Holds a lock plate off a fork plate, so that a swinging cheek can pass between them. All positions are from the tilt pivot, x forward and z up.

- Fork plate: flat from x = -45 to 24 near its foot, which is at z = -92. A 12 mm hole at (8, -78) must stay open.
- Cheek: 8 mm thick, running 2.6 to 10.6 mm off the fork plate. Where it passes over this part it swings through a radius of 65.4 mm.
- Lock plate: 10 mm thick, flush with the fork plate at x = -45 and at the foot. Its front edge leans back from x = -5 at the foot to -7 at z = -68. It carries a spring plunger. Its pin stands 11.5 mm out toward the fork plate and must not touch it.
- The plunger may take 6.3 kN sideways, at (-28, -44).
- Steel neighbours, welded assembly, outdoor use; 150 a year.

Thickness comes first. At 12 mm the cheek has 1.4 mm to the lock plate, and the plunger's pin ends 0.5 mm short of the fork plate. A common plate thickness gives both, so the part is laser-cut from 12 mm S355 and welded between the two plates. Its faces need no machining, but three of its edges are bevelled for the welds.

Its outline is 40 x 24 mm. From the fork's foot at z = -92 it rises to -68, while the cheek swings down to -65.4, so 2.6 mm stays free. Lengthwise it runs from x = -45 to -5 and ends 7 mm before the hole.

Within that strip I make it long, because the plunger's force acts 36 mm above its middle and tries to twist it off. A long footprint spreads the welds. The corners have a 3 mm radius.

With square edges the part couldn't be welded strongly enough. Its back and foot are flush with both plates and its front nearly so with the lock plate, which leaves no ledge for a fillet, and the top stays bare for the cheek. So the back, foot and front edges have a 4 mm bevel at 45 degrees on both faces, to be filled with weld. At the front the lock plate's edge stands back by up to 2 mm, and the weld is carried up over it. That gives 88 mm of weld to each plate with a throat of 2.8 mm, which 6.3 kN loads to about 110 MPa; a weld in S355 bears that.

The model, in build123d:

```python
"""Lock packer."""

from functools import cache
from build123d import *

PACKER_T = 12
PACKER = (40, 24)
BEVEL = 4  # filled with weld


def outline(points, plane=Plane.XY):
    """A face through corners (u, v) or (u, v, radius)."""
    with BuildSketch(plane) as sketch:
        Polygon(*[p[:2] for p in points], align=None)
        for p in points:
            if len(p) > 2:
                fillet(sketch.vertices().sort_by_distance((p[0], p[1], 0))[0], p[2])
    return sketch.sketch


def oblong(u0, u1, v0, v1, r=0, plane=Plane.XY):
    return outline([(u, v, r) if r else (u, v) for u, v in ((u0, v0), (u1, v0), (u1, v1), (u0, v1))], plane)


def centred(size, r=0, plane=Plane.XY):
    return oblong(-size[0] / 2, size[0] / 2, -size[1] / 2, size[1] / 2, r, plane)


def plate(face, t, mode=Mode.ADD):
    extrude(face, t / 2, both=True, mode=mode)


@cache
def make_lock_packer():
    """Stands the lock plate off the fork, so that the lock cheek passes between them.

    Drawn about its own middle, which lies at x = -25, z = -80 from the tilt pivot; y here is the brief's z, and z runs through the thickness.
    """
    with BuildPart() as part:
        plate(centred(PACKER, 3), PACKER_T)
        for u, v in ((-1, 0), (0, -1), (1, 0)):  # back, foot and front; the top stays square
            for w in (-1, 1):
                split(bisect_by=Plane((u * PACKER[0] / 2, v * PACKER[1] / 2, w * (PACKER_T / 2 - BEVEL)), z_dir=(-u, -v, -w)))
    return part.part


result = make_lock_packer()
```
